At the foot of a robot arm, this small piece centres three others and lets the cables through. Measure from the drive's output face.

Behind the face lie a steel bearing ring and a gear cup, both bored Ø40, the cup ending 26 mm back. They must share one axis within 0.025 mm. The ring has four M4 threads on Ø80. In front, the foot is bored Ø90 and centres on your piece.

A cable tube, 24.97 mm outside, comes from the rear and turns with the ring. From the front a split cable gland, M20 × 1.5 with 6 mm of thread, seals arm from foot. Before it goes in, plugs of 15.5 × 8.1 mm must pass. No working torque goes through the piece. 500 a year.

Everything here is round and about one axis, so the hub is turned from 6061-T6, light and easy to hold to size, then anodised.

A spigot of Ø39.99, 25.5 mm long, runs through ring and cup. With 0.01 mm of play it centres the cup on the bearing. A flange 5 mm thick and Ø89.96 centres the foot; four Ø4.5 holes on Ø80 hold it to the ring.

The tube is bonded into a Ø25.03 bore, which leaves a thin, even gap for adhesive. It stops against a shoulder 1 mm behind the output face. Ahead of that shoulder the M20 × 1.5 thread runs right through, 6 mm long.

The plugs are 17.5 mm corner to corner and the thread's core is about 18.4 mm, so they pass before the gland is closed round the harness.

The part in FreeCAD (millimetres):

```python
"""Base hub. J1's hub takes a cable gland, which shuts the arm off from the open foot."""

import math
import FreeCAD as App
import Part
from FreeCAD import Vector

MESH_PLAY = 0.01  # of each pilot that centres cam, cup or ring of a gear
PILOT_PLAY = 0.04
BOND = 0.03
TUBE = 25
SCREW = 4
HUB = 90
CUP = 18
BOSS = (80, 40, 8)
HUB_T = 5
GLAND_D = 20  # split, so that it closes round the finished harness and seals it into J1
CLEAR = {3: 3.4, 4: 4.5, 5: 5.5, 6: 6.6, 8: 9, 10: 11, 12: 13.5, 16: 17.5}


def polar(r, angle):
    return r * math.cos(math.radians(angle)), r * math.sin(math.radians(angle))


def circle_of(d, count, start=None):
    """Evenly spaced spots; they straddle the x axis unless a start is given."""
    return [polar(d / 2, (180 / count if start is None else start) + 360 * k / count) for k in range(count)]


def chamfered(profile):
    """(r, z) corners; one with a third number is chamfered by it."""
    points = []
    for k, corner in enumerate(profile):
        if len(corner) == 2:
            points.append(corner)
            continue
        for other in (profile[k - 1], profile[(k + 1) % len(profile)]):
            share = corner[2] / math.dist(corner[:2], other[:2])
            points.append((corner[0] + (other[0] - corner[0]) * share, corner[1] + (other[1] - corner[1]) * share))
    return points


def half_section(profile):
    points = [Vector(r, 0, z) for r, z in chamfered(profile)]
    return Part.Face(Part.makePolygon(points + points[:1]))


# (r, z) corners; z runs back from the output face
pilot, spigot, rear = (HUB - PILOT_PLAY) / 2, (BOSS[1] - MESH_PLAY) / 2, CUP + BOSS[2] - 0.5
profile = [(GLAND_D / 2, -HUB_T), (pilot, -HUB_T, 0.5), (pilot, 0), (spigot, 0), (spigot, rear, 0.5),
           ((TUBE + BOND) / 2, rear, 0.5), ((TUBE + BOND) / 2, 1), (GLAND_D / 2, 1)]
hub_spots = circle_of(HUB - 2 * SCREW - 2, 4, 0)

piece = half_section(profile).revolve(Vector(0, 0, 0), Vector(0, 0, 1), 360)
bolt_holes = [Part.makeCylinder(CLEAR[SCREW] / 2, HUB_T + 2, Vector(x, y, -HUB_T - 1)) for x, y in hub_spots]

result = piece.cut(bolt_holes)
Part.show(result)
```
